- Inner frame of a robot vacuum's front bumper. Datum: robot centre on the floor; forward is -y.
- Outside: carries a window (z 36 to 61.5) and a rubber strip (z 22.6 to 36) at radius 163. Ends at y = -4.5.
- Above: cover with six 2.2 mm screw bosses, undersides at z = 55, radius 158.3, ±7°, ±38° and ±81° from ahead. Its lip rests on the robot's top and carries the bumper; a rib in it, also at z = 55, keeps the sensor boards down.
- Chassis floor, z 18.5 to 22: slots at (±147.4, -10) take round-ended guides 3.4 × 6. Travel 3.5 back, 2.5 sideways; floor edge at y = -142.5, x ±44 to ±68, is the stop.
- Springs, 1 N each, 6.5 across, at x = ±60, z = 33, end at y = -146. Switch levers end at (±52, -145.6, 32).
- Seven sensor boards 16 × 8 × 1, radius 159, at 0°, ±28°, ±52°, ±74°, tops at z = 55; a hood 8 high under the middle one.
- Hits furniture with 3.2 kg at 0.29 m/s.
- 100,000 a year.

One moulding has to guide the bumper, press the switches and hold eight small units in line, so I mould it in PC-ABS, which takes knocks of 0.13 J (½ × 3.2 × 0.29²) cold or warm.

The main wall is a half ring, about 2.6 mm thick at its foot and 1.8 at its top. A 2.1 mm chin runs inward under the chassis floor, and the two guides stand up from it into the slots. Two hollow blocks end at y = -146. Each seats a spring on a small peg, presses a lever, and meets the floor edge after 3.5 mm, so the switches never take the blow.

Sensor boards drop into slots from above. A 2.6 mm rib between two windows keeps each lamp's light from its receiver, and the middle slot is 8 mm deeper for the hood. The screw towers are cored from below, which keeps walls even and hides the heads.

The model, in CadQuery:

```python
"""Bumper carrier."""

import math
import cadquery as cq

THIN = 2.0
DRAFT = 1.0
DEEP_DRAFT = 0.6
SHUT_DRAFT = 3  # on the edges of notches and windows, where the mould's halves shut on each other
SMALL_CLEAR = 2.5
SIDES = (1, -1)  # left, right
BODY_R = 165
BAND_Z = 61.5
LEDGE_Z = 22
CHIN_Z = 16.2
BUMPER_GAP = 4.5
BUFFER_R = 166.5
NOSE_Z = 18.5
FLOOR = 3.5
NOSE_TOP = NOSE_Z + FLOOR
SKIRT_R, FLANGE_R, CARRIER_RIB_Z = 163.1, 150.5, 55
BUMPER_TOWERS, BUMPER_TOWER_R, BUMPER_TOWER_D = [s * a for s in SIDES for a in (7, 38, 81)], 158.3, 7.6
EYES, EYE_R, SENSOR = (0, 28, -28, 52, -52, 74, -74), 158.8, (16, 8, 1)
EYE_DIVIDER = 2.6
PRONG_AT, PRONG = (147.4, -10), (3.4, 6)
BUMP_WALL = (47.5, 64)
BUMP_SPRING_AT = (60, -129.4, 33)
BUMP_SEAT_Y = -146


def polar(radius, degrees):
    return radius * math.cos(math.radians(degrees)), radius * math.sin(math.radians(degrees))


def lean(height, draft=DEEP_DRAFT):
    """How far a drafted wall leans over a height."""
    return height * math.tan(math.radians(draft))


def box(x0, x1, y0, y1):
    return [(x0, y0), (x1, y0), (x1, y1), (x0, y1)]


def prism(points, z0, z1):
    return cq.Workplane("XY", origin=(0, 0, z0)).polyline(points).close().extrude(z1 - z0)


def drafted(points, z0, z1, draft=DRAFT):
    """A prism that has the outline at z0 and narrows toward z1."""
    solid = cq.Workplane("XY").polyline(points).close().extrude(abs(z1 - z0), taper=draft)
    return (solid if z1 > z0 else solid.mirror("XY")).translate((0, 0, z0))


def rod(at, d, z0, z1):
    return cq.Workplane("XY", origin=(at[0], at[1], z0)).circle(d / 2).extrude(z1 - z0)


def post(at, d, z0, z1, draft=DEEP_DRAFT):
    """A drafted boss or core pin from z0, which is d across at its tip z1."""
    height = z1 - z0
    return cq.Workplane(obj=cq.Solid.makeCone(d / 2 + lean(height, draft), d / 2, height, cq.Vector(at[0], at[1], z0)))


def turned(profile):
    """A profile of radii and heights, turned about z."""
    return cq.Workplane("XZ").polyline(profile).close().revolve(360, (0, 0, 0), (0, 1, 0))


def paired(*solids):
    """Features of the left side, with their twins on the right."""
    return [*solids, *(s.mirror("YZ") for s in solids)]


def round_front(angles, *solids):
    """Features drawn straight ahead, repeated round the front."""
    return [s.rotate((0, 0, 0), (0, 0, 1), a) for a in angles for s in solids]


BUMPER_SCREWS = [polar(BUMPER_TOWER_R, a - 90) for a in BUMPER_TOWERS]


def front_half(z0, z1):
    """The bumper's space, which ends at y = -4.5, with draft from z0."""
    return drafted(box(-200, 200, -200, -BUMPER_GAP), z0, z1, DEEP_DRAFT)


def skirt_r(z):
    return SKIRT_R - lean(z - LEDGE_Z)


def carrier_passes():
    """Windows in the chin, through which the mould reaches the underside of the springs' pegs."""
    x, _, z = BUMP_SPRING_AT
    tip = z - 2.5
    grow = lean(tip - CHIN_Z, SHUT_DRAFT)
    return paired(drafted(box(x - 1.2 - grow, x + 1.2 + grow, BUMP_SEAT_Y - 0.3 - grow, BUMP_SEAT_Y + 2.6 + grow),
                          CHIN_Z, tip, SHUT_DRAFT))


def make_bumper_carrier():
    flange, top, root = NOSE_Z - 0.2, BAND_Z + 1.5, CHIN_Z + 1.3
    half, board_z = SENSOR[0] / 2, CARRIER_RIB_Z - SENSOR[1] - 0.1 if False else CARRIER_RIB_Z - SENSOR[1] - 0.1
    carrier = turned([
        (FLANGE_R, CHIN_Z), (BUFFER_R - 4.7, CHIN_Z), (BUFFER_R - 0.2, LEDGE_Z - 1.5), (BUFFER_R - 0.2, LEDGE_Z),
        (SKIRT_R, LEDGE_Z), (skirt_r(top), top), (SKIRT_R - 2.2, top), (SKIRT_R - 2.65, LEDGE_Z - 1.5),
        (SKIRT_R - 4.4, flange), (FLANGE_R, flange),
    ])
    carrier = carrier.intersect(
        front_half(LEDGE_Z - 3, top + 1).union(prism(box(-200, 200, -200, -BUMPER_GAP), 0, LEDGE_Z - 3))
    )

    # Screw towers, slots and dividers for the sensor boards, the walls that press the switches and seat the springs, and prongs
    inside = turned([(0, root), (SKIRT_R - 2, root), (SKIRT_R - 1, LEDGE_Z - 2), (SKIRT_R - 1.2, top), (0, top)])
    (x, y), (spring_x, _, spring_z), (inner, outer) = PRONG_AT, BUMP_SPRING_AT, BUMP_WALL
    standing = [
        *(post(at, BUMPER_TOWER_D, root, CARRIER_RIB_Z) for at in BUMPER_SCREWS),
        *round_front(EYES, *paired(drafted(box(half - 1, half + 2, -SKIRT_R - 1, 1.6 - EYE_R),
                                           root, CARRIER_RIB_Z - 0.2, DEEP_DRAFT))),
        *round_front(EYES, drafted(box(-EYE_DIVIDER, EYE_DIVIDER, -SKIRT_R - 1, 0.2 - EYE_R - SENSOR[2]),
                                   root, CARRIER_RIB_Z - 0.2, DEEP_DRAFT)),
        *paired(drafted(box(inner, outer, -SKIRT_R, BUMP_SEAT_Y), root, spring_z + 4, DEEP_DRAFT)),
    ]
    for feature in standing:
        carrier = carrier.union(feature.intersect(inside))

    prong = (
        cq.Workplane("XY", origin=(x, y, flange))
        .placeSketch(cq.Sketch().rect(*PRONG).vertices().fillet(PRONG[0] / 2 - 0.01))
        .extrude(NOSE_TOP - 0.2 - flange)
    )
    for feature in paired(
        prism(box(x - 3, FLANGE_R + 2, y - 5.5, y + 5.4), CHIN_Z, flange),
        prong,
        drafted(box(spring_x - 1.1, spring_x + 1.1, BUMP_SEAT_Y - 1, BUMP_SEAT_Y + 2.4), spring_z - 2.5, spring_z + 2.5),
    ):
        carrier = carrier.union(feature)

    pocket = [(inner + THIN, -152.7), (inner + 10, -149.9), (inner + 10, BUMP_SEAT_Y - THIN), (inner + THIN, BUMP_SEAT_Y - THIN)]
    cuts = [
        *(post(at, 4.7, CHIN_Z - 1, CARRIER_RIB_Z - THIN) for at in BUMPER_SCREWS),
        *(rod(at, SMALL_CLEAR, CARRIER_RIB_Z - 3, CARRIER_RIB_Z) for at in BUMPER_SCREWS),
        *carrier_passes(),
        *paired(drafted(pocket, spring_z + 4, LEDGE_Z - 1, DEEP_DRAFT)),
    ]
    for angle in EYES:  # the middle slot is deeper, for the dock receivers' hood
        foot = board_z - SENSOR[1] * (angle == 0)
        cuts += round_front(
            [angle],
            drafted(box(-half - 0.25, half + 0.25, -EYE_R - SENSOR[2] - 0.25, 0.2 - EYE_R), CARRIER_RIB_Z, foot, DEEP_DRAFT),
            *paired(drafted(box(EYE_DIVIDER / 2, half - 1.3, -BODY_R, -EYE_R), top, foot - 1, DEEP_DRAFT)),
        )
    for feature in cuts:
        carrier = carrier.cut(feature)
    return carrier


result = make_bumper_carrier()
```
